- Ties the pivot of a prosthetic thumb to the hand's nylon shell.
- Datum: the pivot axis, with height 0 at the face that a bronze friction washer, 11 mm across, presses on from below.
- A 5 mm bolt shoulder comes up on the axis, ends at a height of 2 mm and must slide; the bolt's M4 thread goes on from there. Above sit a 10 mm washer and a nut, which clamp with 540 N.
- A 3 mm dowel, parallel to the axis and 7.6 mm from it, must be held fast. It limits the thumb's swing.
- The shell offers a bonding face on the dowel's side only: the back of a solid wall, 14.35 mm off the axis and turned away from it. Behind that face is an open channel, 13.3 mm wide and up to 17 mm high, through which the bracket comes in.
- Worst load: a pinch of 11.8 N that puts 1.1 N m of bending on the pivot.
- Sweat and daily knocks. Yearly need: 100.

The pivot needs a flat face square to its axis, and the only anchorage is a wall beside it that runs along the axis. An angle does both. It is cut from 3 mm stainless 430 and bent once, with a 4 mm inside radius.

The ear is 13 mm wide and rounded about the axis, so it supports the whole 10 mm washer. The leg stands 14.5 mm off the axis and rises to 16 mm, which gives a face for bonding into the shell. The weakest section is across the pivot hole, where 8 mm of width remains: 1.1 N m / 12 mm³ is about 92 MPa, well below this steel's yield.

The pivot hole is 5.02 mm, so the shoulder slides with little play, and a 5.6 mm countersink on the underside leads it in. The dowel's hole is 2.98 mm, for a press fit. Both are drilled and reamed after bending, so the bend's scatter doesn't shift them against the leg. A drill alone would cut too wide for these fits.

The part in build123d (millimetres):

```python
"""Thumb bracket. About the swing axis, from the underside of its ear; the leg is bonded into the shell."""

from build123d import *

PRESS = 0.02
SEAT_PLAY = 0.02
PLATE_T = 3
BEND_R = 4
PIVOT_D = 5
PIVOT_LEAD_IN_D = 5.6
STOP_R = 7.6
STOP_D = 3
BRACKET_WIDTH = 13
BRACKET_REACH = 14.5
BRACKET_LEG = 16
UP = (Align.CENTER, Align.CENTER, Align.MIN)

with BuildPart() as bracket:
    with BuildSketch(Plane.XZ) as side:
        Polygon((0, 0), (BRACKET_REACH + PLATE_T, 0), (BRACKET_REACH + PLATE_T, BRACKET_LEG), (BRACKET_REACH, BRACKET_LEG),
                (BRACKET_REACH, PLATE_T), (0, PLATE_T), align=None)
        fillet(side.vertices().sort_by_distance((BRACKET_REACH, PLATE_T))[0], BEND_R)
        fillet(side.vertices().sort_by_distance((BRACKET_REACH + PLATE_T, 0))[0], BEND_R + PLATE_T)
    extrude(amount=BRACKET_WIDTH / 2, both=True)
    Cylinder(BRACKET_WIDTH / 2, PLATE_T, align=UP)
    with Locations(Rot(180, 0, 0)):
        CounterSinkHole((PIVOT_D + SEAT_PLAY) / 2, PIVOT_LEAD_IN_D / 2, counter_sink_angle=90)
    with Locations((STOP_R, 0)):
        Hole((STOP_D - PRESS) / 2)

result = bracket.part
```
